Measure from the flange's seating face, barrel negative, with angles counter-clockwise from the flange end and 0° at a bolt hole midway between the flats. The body passes 8.5 kN at worst from 3.175 mm balls (20.4 mm circle, right-hand 5 mm lead, 20 mm shaft) into a 36 mm housing bore, through a flange 58 across, 44 over flats, 10 thick, with 6.6 mm holes on 47 at 0, ±45, 180 and 180 ± 45°, and an M6 grease fitting in the rim at 22.5°. It holds three 10.5 mm ball-return plugs, centred between groove turns at −20.75/−15°, −13.875/120° and −7/255°, and at each end a rubber ring 30.3 across, 1.8 thick, its 2 mm peg at radius 13.4 (77° flange end, 181° barrel end), behind a 0.8 mm wire clip reaching 31.6; we need 5,000 a year, and our grinder can't follow a helix.

The balls need a hard track and the flange a tough core, so I use 16MnCr5, turned, milled and case-hardened. The groove is cut before hardening and lapped after it, since we can't grind a helix.

The 21.2 mm bore clears the shaft by 0.6 mm a side. A barrel of 32.5 mm leaves 3 mm between the last window and the ring's pocket. Cones cut behind each window's edge lead the balls into the groove, so they meet no square step.

A 34 mm relief lets the wheel finish the barrel and the flange face. The ring of steel there carries 8,500 / 470 = 18 MPa. Each pocket is 30 across and 3.5 deep, with a groove 31.6 across and 0.9 wide that takes the clip's corners behind a 0.8 mm lip.

The grease duct slants 8 degrees toward the barrel. Straight, it would pass 0.5 mm under the flange-side pocket.

The model, in CadQuery:

```python
"""Nut body."""

from math import cos, radians, sin, sqrt, tan
import cadquery as cq

lead = 5  # the shaft's groove is chased and polished, not rolled; the nut's is lapped after hardening, not ground
track_r = 10.2  # circle of the balls' centres
arch_r = 1.67  # each flank's radius
arch_rise, arch_shift = 0.057, 0.046  # its centre's radial and axial offset: 0.04 of end play, contact at 48 degrees under thrust
small_chamfer = 0.5
barrel_d, barrel_length, barrel_chamfer = 36, 32.5, 0.8
flange_d, flange_flats, flange_t = 58, 44, 10
bolt_d, bolt_circle, bolt_angle = 6.6, 47, 45
neck_d, neck_width, neck_r = 34, 1.1, 0.4  # grinding relief in the barrel
recess_d, recess_slope = 40, 3  # its run-out in the flange's face, a shallow cone
recess_depth = (recess_d - neck_d) / 2 * tan(radians(recess_slope))
bore_d = 21.2
pocket_d, pocket_chamfer = 30, 0.3  # for the wipers
pocket_depth, pocket_r = 3.5, 0.6
clip_groove_d, clip_groove_width, clip_groove_in = 31.6, 0.9, 0.8  # the whole wire lies behind a square lip
port_d, port_angle = 6, bolt_angle / 2  # M6 x 1 grease port
port_thread, port_core, port_depth = 6, 5, 8
port_tip = flange_d / 2 - port_depth - port_core / 2 / tan(radians(59))
duct_d, duct_slope = 2, 8  # it slants away from the wiper, into the groove that leads to the balls
window_d, window_z, window_angle = 10.5, -20.75, -15  # the first deflector's window
circuits, circuit_step = 3, 495  # degrees along the helix
window_zs = [window_z + k * lead * circuit_step / 360 for k in range(circuits)]
ramp_d, ramp_neck, ramp_angle = 8, 3, 55  # a cone behind the window's edge leads the balls into the groove at each mouth
ramp_at = (7.9, 3.1, -2)  # the middle of that cone's base, with the window on +X
peg_d = 2
peg_r = 13.4
peg_angle = -70
peg_hole_depth = 1.5


def radial(angle):
    return cq.Vector(cos(radians(angle)), sin(radians(angle)), 0)


def corner_at(x, y):
    return cq.selectors.NearestToPointSelector((x, y, 0))


def helix_angle(z):
    """The direction of the shaft's crest at z of the nut."""
    return window_angle + 360 * (z - window_z) / lead


def on_helix(z):
    """The place at z of the nut for a piece that has the shaft's crest on its +X."""
    return cq.Location((0, 0, z), (0, 0, 1), helix_angle(z))


def wiper_places():
    """The floors of the nut's two pockets, with Z pointing out."""
    return [
        on_helix(pocket_depth - barrel_length) * cq.Location((0, 0, 0), (1, 0, 0), 180),
        on_helix(flange_t - pocket_depth),
    ]


def duct_plane():
    """At the tip of the grease port, with Z along the duct."""
    return cq.Plane(
        radial(port_angle) * port_tip + cq.Vector(0, 0, flange_t / 2),
        radial(port_angle + 90),
        radial(port_angle) * -1 - cq.Vector(0, 0, tan(radians(duct_slope))),
    )


def flank(side, r):
    """Half the groove's width at radius r; side is -1 in the shaft and 1 in the nut."""
    return sqrt(arch_r**2 - (side * (r - track_r) + arch_rise) ** 2) - arch_shift


def ball_groove(side, land_r, edge_chamfer, turns, sunk=0):
    """The groove that opens onto the land at land_r; turn k starts on +X at z = (k + 0.5) x lead."""
    root_r = track_r + side * (sqrt(arch_r**2 - arch_shift**2) - arch_rise)
    edge_r = land_r + side * edge_chamfer
    half = flank(side, edge_r)
    mouth_r, mouth = land_r - side * 0.2, half + edge_chamfer + 0.2 * bool(edge_chamfer)
    start = (turns[0] + 0.5) * lead
    path = cq.Wire.makeHelix(lead, lead * len(turns), track_r, cq.Vector(0, 0, start))
    return (
        cq.Workplane("XZ", origin=(-sunk, 0, start))
        .moveTo(root_r, 0)
        .radiusArc((edge_r, half), -side * arch_r)
        .lineTo(mouth_r, mouth)
        .lineTo(mouth_r, -mouth)
        .lineTo(edge_r, -half)
        .radiusArc((root_r, 0), -side * arch_r)
        .close()
        .sweep(path, isFrenet=True)
    )


bore, pocket = bore_d / 2, pocket_d / 2
outline = (
    cq.Sketch()
    .polygon([
        (bore, -barrel_length + pocket_depth), (pocket, -barrel_length + pocket_depth), (pocket, -barrel_length),
        (barrel_d / 2, -barrel_length), (barrel_d / 2, -neck_width), (neck_d / 2, -neck_width), (neck_d / 2, recess_depth),
        (recess_d / 2, 0), (flange_d / 2, 0), (flange_d / 2, flange_t),
        (pocket, flange_t), (pocket, flange_t - pocket_depth), (bore, flange_t - pocket_depth),
        (bore, -barrel_length + pocket_depth),
    ])
    .vertices(corner_at(barrel_d / 2, -barrel_length))
    .chamfer(barrel_chamfer)
    .reset()
    .vertices(corner_at(flange_d / 2, 0) + corner_at(flange_d / 2, flange_t))
    .chamfer(small_chamfer)
    .reset()
    .vertices(corner_at(pocket, -barrel_length) + corner_at(pocket, flange_t))
    .chamfer(pocket_chamfer)
    .reset()
    .vertices(corner_at(neck_d / 2, recess_depth))
    .fillet(neck_r)
    .reset()
    .vertices(corner_at(pocket, -barrel_length + pocket_depth) + corner_at(pocket, flange_t - pocket_depth))
    .fillet(pocket_r)
    .reset()
    .push([
        (clip_groove_d / 4, -barrel_length + clip_groove_in + clip_groove_width / 2),
        (clip_groove_d / 4, flange_t - clip_groove_in - clip_groove_width / 2),
    ])
    .rect(clip_groove_d / 2, clip_groove_width, mode="s")
    .reset()
)
nut = cq.Workplane("XZ").placeSketch(outline).revolve(360, (0, 0, 0), (0, 1, 0))

nut = nut.cut(
    cq.Workplane("XY")
    .rarray(flange_d, flange_flats + flange_t, 1, 2)
    .rect(flange_d, flange_t)
    .extrude(flange_t)
)
for side in (0, 180):
    nut = nut.cut(
        cq.Workplane("XY")
        .polarArray(bolt_circle / 2, side - bolt_angle, 2 * bolt_angle, 3)
        .circle(bolt_d / 2)
        .extrude(flange_t)
    )

groove = ball_groove(1, bore, 0, range(-3, 6))
nut = nut.cut(cq.Workplane(obj=groove.val().moved(on_helix(window_z))))

ramp = cq.Solid.makeCone(
    ramp_d / 2, ramp_neck / 2, (ramp_d - ramp_neck) / 2 * tan(radians(ramp_angle)), cq.Vector(*ramp_at), cq.Vector(1, 0, 0)
)
for z in window_zs:
    nut = nut.cut(
        cq.Workplane(cq.Plane((0, 0, z), (0, 0, 1), radial(helix_angle(z))))
        .circle(window_d / 2)
        .extrude(barrel_d)
    )
    for mouth in (0, 180):
        nut = nut.cut(cq.Workplane(obj=ramp.moved(on_helix(z) * cq.Location((0, 0, 0), (1, 0, 0), mouth))))

for place in wiper_places():
    nut = nut.cut(
        cq.Workplane(cq.Plane(place))
        .pushPoints([(radial(peg_angle) * peg_r).toTuple()])
        .circle(peg_d / 2)
        .extrude(-peg_hole_depth)
    )

rim, floor = flange_d / 2, flange_d / 2 - port_depth
nut = nut.cut(
    cq.Workplane(cq.Plane((0, 0, flange_t / 2), radial(port_angle), (0, 0, 1)))
    .polyline([
        (port_tip, 0), (rim, 0), (rim, port_d / 2), (rim - port_thread, port_d / 2),
        (rim - port_thread, port_core / 2), (floor, port_core / 2),
    ])
    .close()
    .revolve(360, (0, 0, 0), (1, 0, 0))
)
nut = nut.cut(
    cq.Workplane(duct_plane())
    .workplane(offset=-duct_d)
    .circle(duct_d / 2)
    .extrude(port_tip - bore + 2 * duct_d)
)

result = nut
```
